A servo raises a stack of cake layers by a toothed rack; the wheel between them is wanted.
- Servo horn: 22 mm across, about 5 mm high, with four M2 threads on a 16 mm circle. It can turn 260 degrees in use and gives 0.5 N m rated, 1.5 N m at a stall.
- Rack: module 2, 20 degree teeth, 14 mm wide. The middle of its teeth lies 14 mm from the horn's face. The servo can be set nearer to or further from the rack to suit the wheel.
- Stroke 70 mm, with at least 20 N of push at rated torque.
- The wheel hangs on the horn alone, so it must run centred on it.
- It works dry, a few hundred strokes a season, and has to be quiet.
- One a year.

Stroke and push bound the pitch radius. For 70 mm in 260 degrees it must be at least 70 / 4.54 = 15.4 mm, and for 20 N at 0.5 N m at most 25 mm. Eighteen teeth of module 2 give 18 mm: 223 degrees of turn and 28 N.

At a stall the tooth takes 1.5 / 0.018 = 83 N. With a form factor of 0.31 that is 83 / (14 x 2 x 0.31) = 10 MPa, which solid PETG can carry. One gear for a few hundred strokes doesn't justify hobbing metal, so it is printed, teeth down and completely filled.

The teeth are involute and slightly thinned for play, so that print errors don't jam them. They are 14 mm wide, like the rack's.

A hub 7 mm long brings them to the rack's middle. From it a 3 mm skirt reaches over the horn's rim, bored 22.2 mm, and centres the wheel. Four M2 screws pass through its full 21 mm into the horn.

The model, in CadQuery:

```python
"""Pusher pinion."""

import math
import cadquery as cq


def polar(r, angle, centre=(0, 0)):
    return centre[0] + r * math.cos(math.radians(angle)), centre[1] + r * math.sin(math.radians(angle))


def ring(r, count, start=0, centre=(0, 0)):
    return [polar(r, start + 360 * k / count, centre) for k in range(count)]


CLEAR = {2: 2.4, 2.5: 2.9, 3: 3.4, 4: 4.5}
LEAD_IN = 0.4
HORN_D = 22
HORN_HOLES = ring(8, 4, 45)
HORN_SEAT, SKIRT_D, SKIRT_L = HORN_D + 0.2, 25, 3  # what a horn carries is centred on its rim
MODULE = 2
PINION_TEETH = 18
BACKLASH = 0.3
TOOTH_W = 14
PINION_HUB = 7
PINION_R = MODULE * PINION_TEETH / 2


def horn_skirt():
    """Stands below z = 0, round a servo's horn."""
    return (
        cq.Workplane("XY")
        .circle(SKIRT_D / 2)
        .circle(HORN_SEAT / 2)
        .extrude(-SKIRT_L)
        .faces("<Z")
        .edges(cq.selectors.RadiusNthSelector(0))
        .chamfer(LEAD_IN)
    )


def make_pusher_pinion():
    pressure = math.radians(20)
    base_r, root_r, tip_r = PINION_R * math.cos(pressure), PINION_R - 1.25 * MODULE, PINION_R + MODULE

    def involute(r):
        a = math.acos(min(1, base_r / r))
        return math.tan(a) - a

    def half(r):
        return math.degrees((math.pi * MODULE - BACKLASH) / 4 / PINION_R + involute(PINION_R) - involute(r))

    radii = [base_r + (tip_r - base_r) * k / 4 for k in range(5)]
    pitch = 360 / PINION_TEETH

    teeth = cq.Workplane("XY", origin=(0, 0, PINION_HUB)).moveTo(*polar(root_r, 90 - pitch + half(base_r)))
    for k in range(PINION_TEETH):
        middle = 90 + pitch * k
        rising = [polar(r, middle - half(r)) for r in radii]
        falling = [polar(r, middle + half(r)) for r in reversed(radii)]
        teeth = (
            teeth.lineTo(*polar(root_r, middle - half(base_r)))
            .lineTo(*rising[0])
            .spline(rising[1:], includeCurrent=True)
            .lineTo(*falling[0])
            .spline(falling[1:], includeCurrent=True)
            .lineTo(*polar(root_r, middle + half(base_r)))
        )
    teeth = teeth.close().extrude(TOOTH_W)

    holes = cq.Workplane("XY").pushPoints(HORN_HOLES).circle(CLEAR[2] / 2).extrude(PINION_HUB + TOOTH_W)
    return (
        cq.Workplane("XY")
        .circle(SKIRT_D / 2)
        .extrude(PINION_HUB)
        .union(horn_skirt())
        .union(teeth)
        .cut(holes)
    )


result = make_pusher_pinion()
```
